When a jewelry box is snatched up by its lid, 100 N passes from the lid's front to a lock on the case through this flexible part. Its datum is the lid's upper front corner. It is fixed on top of the lid, in a recess 52 wide, 32.5 long and 1.5 mm deep, with three 3 mm rivets 20 mm behind the front, at 0 and 16 mm to each side. A metal eyelet, 27 x 17 mm with a 17 x 8.4 slot, is centred 48 mm below the corner. Its two 4 mm posts, 21.6 apart and 1.8 long, pass through this part and a 0.5 mm lining sewn behind it, and a plate 17 mm high clamps both. That plate and the lock's base fill 2.9 mm between the lining and the case. The user lifts the lower end with a finger to open the lid. Number needed: 20,000 a year.

It must bend thousands of times and hardly stretch, so I choose leather, 1.5 mm thick. That fills the recess, and with the lining it makes 2 mm, so the eyelet's 1.8 mm posts leave 0.2 mm of squeeze.

At 51 mm it fits the recess. The weakest section runs through the eyelet: the posts' slot takes 25.8 mm and the stitch holes 2.2, so 23 x 1.5 mm carries 100 N at 2.9 MPa.

Slack would let the lid rise, so the leather runs straight from the eyelet to the corner and hugs it. Only round the eyelet, up to 9 mm above its centre, does it lie parallel to the case, 3.5 mm off, which leaves 3 mm behind the lining to clear the plates. The lower end goes on 25 mm below the centre, rounded, as a finger tab.

It is cut by CNC together with its 1.1 mm stitch holes, 3.5 mm inside the edge. They skip the bends, where they would start a tear.

The part in CadQuery (millimetres):

```python
"""Flap."""

import math

import cadquery as cq

FACE_PLY, PLIES = 1.5, 2  # this part's thickness, and the same with its lining
FIT = 0.2
DEPTH = 185
TOP = 297
FRONT = -DEPTH / 2
RIM_H = 27
RIM_TOP = TOP + RIM_H
SEAM, STITCH_PITCH, STITCH_D = 3.5, 3.8, 1.1  # the stitch holes skip the folds
LOCK_Z, FLAP_W, FLAP_TIP, FLAP_R = 276, 51, 25, 25
FLAP_OFF = 3
FLAP_FLAT = 9
FLAP_ROOT = RIM_TOP - LOCK_Z
TAIL, TAIL_RIVETS = 32, [(x, FRONT + 20) for x in (-16, 0, 16)]
RIVET_HOLE = 3.2
SLOT = (17, 8.4)
EYELET_SPAN = 21.6
EYELET_POST = 4
PAST = 20  # how far a cut runs past the piece


def tongue(width, tip, radius, off, flat, root, tail):
    """The face ply over the case's front (z = 0), with the eyelet's centre at x = y = 0.

    y points up and z into the case. The brief's datum, the lid's corner, is at y = root, z = 0.

    From the eyelet it runs taut to the corner at y = root and hugs it, so that a pull finds no slack.
    """
    out, side = FACE_PLY / 2 - PLIES - off, root + FACE_PLY / 2
    rise, run = -PLIES / 2 - out, side - flat
    lean = math.atan2(rise, run)
    bend, half = 1.5 * FACE_PLY, FACE_PLY / 2
    miter1, miter2 = math.tan(lean / 2), math.tan(math.pi / 4 - lean / 2)

    # the ply's section, with sharp folds at first
    inner = [(flat - half * miter1, out + half), (side - half, -PLIES / 2 + half * miter2)]
    outer = [(flat + half * miter1, out - half), (side + half, -PLIES / 2 - half * miter2)]
    section = [(-tip, out + half), *inner, (side - half, tail)]
    section += [(side + half, tail), *reversed(outer), (-tip, out - half)]
    ply = cq.Workplane("YZ").polyline(section).close().extrude(width / 2, both=True)
    for folds, fold_radius in ((inner, bend - half), (outer, bend + half)):
        first, second = (cq.selectors.NearestToPointSelector((0, y, z)) for y, z in folds)
        ply = ply.edges(first + second).fillet(fold_radius)
    ply = ply.edges("|Z").edges("<Y").fillet(radius)

    # lengths along the middle of the ply, from the tip to the ends of its straight runs
    flat_end = tip + flat - bend * miter1
    slope_start = flat_end + bend * lean
    slope_end = slope_start + math.hypot(run, rise) - bend * (miter1 + miter2)
    length = slope_end + bend * (math.pi / 2 - lean) + tail + PLIES / 2 - bend * miter2

    # the seam is a rounded rectangle on the unfolded ply, stitched from the middle of the tip
    seam_r, seam_w, seam_h = radius - SEAM, width - 2 * SEAM, length - 2 * SEAM
    seam_length = 2 * (seam_w + seam_h) - (8 - 2 * math.pi) * seam_r
    count = round(seam_length / STITCH_PITCH)
    straight = seam_w / 2 - seam_r
    flat_stitches, slope_stitches = [(0, SEAM - tip)], []
    for i in range(1, count // 2 + 1):
        s = i * seam_length / count - straight
        if s < seam_r * math.pi / 2:
            across = straight + seam_r * math.sin(s / seam_r)
            along = SEAM + seam_r * (1 - math.cos(s / seam_r))
        else:
            across = seam_w / 2
            along = SEAM + seam_r + s - seam_r * math.pi / 2
        if along + STITCH_D < flat_end:
            flat_stitches += [(x, along - tip) for x in (-across, across)]
        elif slope_start < along - STITCH_D and along + STITCH_D < slope_end:
            slope_stitches += [(x, along - slope_start + bend * miter1) for x in (-across, across)]

    flat_plane = cq.Plane(origin=(0, 0, out), xDir=(1, 0, 0), normal=(0, 0, 1))
    slope_plane = cq.Plane(
        origin=(0, flat, out), xDir=(1, 0, 0), normal=(0, -math.sin(lean), math.cos(lean))
    )
    for plane, stitches in ((flat_plane, flat_stitches), (slope_plane, slope_stitches)):
        ply = ply.cut(
            cq.Workplane(plane).pushPoints(stitches).circle(STITCH_D / 2).extrude(PLIES, both=True)
        )
    return ply


flap = tongue(FLAP_W, FLAP_TIP, FLAP_R, FLAP_OFF, FLAP_FLAT, FLAP_ROOT, TAIL)

slot = cq.Workplane("XY").rect(SLOT[0] + 1, SLOT[1] + 1).extrude(-PAST).edges("|Z").fillet(1)
posts = (
    cq.Workplane("XY")
    .slot2D(EYELET_SPAN + EYELET_POST + FIT, EYELET_POST + FIT)  # the eyelet's posts bear here
    .extrude(-PAST)
)
rivets = (
    cq.Workplane("XZ", origin=(0, FLAP_ROOT, 0))
    .pushPoints([(x, y - FRONT) for x, y in TAIL_RIVETS])
    .circle(RIVET_HOLE / 2)
    .extrude(PLIES, both=True)
)

result = flap.cut(slot).cut(posts).cut(rivets)
```
